- Drives a small generator from an engine's belt.
- Datum: the belt's plane, on the generator's axis.
- Generator shaft: 2 mm, plain, ending 3.3 mm beyond the datum. The generator's case begins 7.5 mm on the other side.
- Beyond the shaft's end stands a casting, 5.25 mm from the datum. The endless belt has to drop between it and the pulley.
- Belt: round silicone, 1.5 mm, about 0.4 N a strand. The driving disc's pitch diameter is 17.9 mm; step up by 2 to 2.5.
- It must come off the shaft again, and can't be driven on hard, since the generator's bearings are light.
- Up to about 3,300 rpm, dry, indoors.
- Annual quantity 10,000.

A step-up of 2 to 2.5 means a pitch diameter between 7.2 and 8.9 mm. A 6.8 mm groove root puts the 1.5 mm belt at 8.3 mm, a ratio of 2.16.

The piece is turned from brass C360 bar, which cuts cleanly at this size and takes a small thread, and is then tumbled. The groove is 1.6 mm wide and 1.4 mm deep, so the soft cord sits almost wholly below the 9.6 mm flanges. A second, equal groove beside it is a spare.

The end is flush with the shaft's, which leaves 1.95 mm to the casting for the 1.5 mm belt.

Fixing is by an M2 set screw, so nothing is pressed onto the generator. It sits in an 8 mm hub, 4 mm long, on the generator's side. The hub's wall is 3 mm, so an M2 × 3 screw ends flush. The hub stops 2.2 mm short of the case.

CAD program (CadQuery, mm):

```python
"""Pulley. The belt's groove at z = 0, hub toward +z."""

import cadquery as cq

GROOVE_W = 1.6
PULLEY_D, PULLEY_ROOT, PULLEY_L, GROOVE_PITCH = 9.6, 6.8, 4.6, 2
PULLEY_HUB_D = 8
PULLEY_HUB_L = 4
M2 = 2
PULLEY_SCREW = (PULLEY_L - GROOVE_PITCH + PULLEY_HUB_L) / 2  # from the belt's groove
GEN_SHAFT = 2

grooves = (
    cq.Workplane("XZ")
    .pushPoints([((PULLEY_ROOT + PULLEY_D) / 2, z) for z in (0, -GROOVE_PITCH)])
    .slot2D(PULLEY_D, GROOVE_W)
    .revolve(360, (0, 0), (0, 1))
)

screw = (
    cq.Workplane("XZ", origin=(0, 0, PULLEY_SCREW))
    .circle(M2 / 2)
    .extrude(-PULLEY_HUB_D / 2)
)

pulley = (
    cq.Workplane("XY", origin=(0, 0, -(PULLEY_L + GROOVE_PITCH) / 2))
    .circle(PULLEY_D / 2)
    .extrude(PULLEY_L)
    .faces(">Z")
    .workplane()
    .circle(PULLEY_HUB_D / 2)
    .extrude(PULLEY_HUB_L)
    .faces(">Z")
    .workplane()
    .hole(GEN_SHAFT)
    .cut(grooves)
    .cut(screw)
)

result = pulley
```
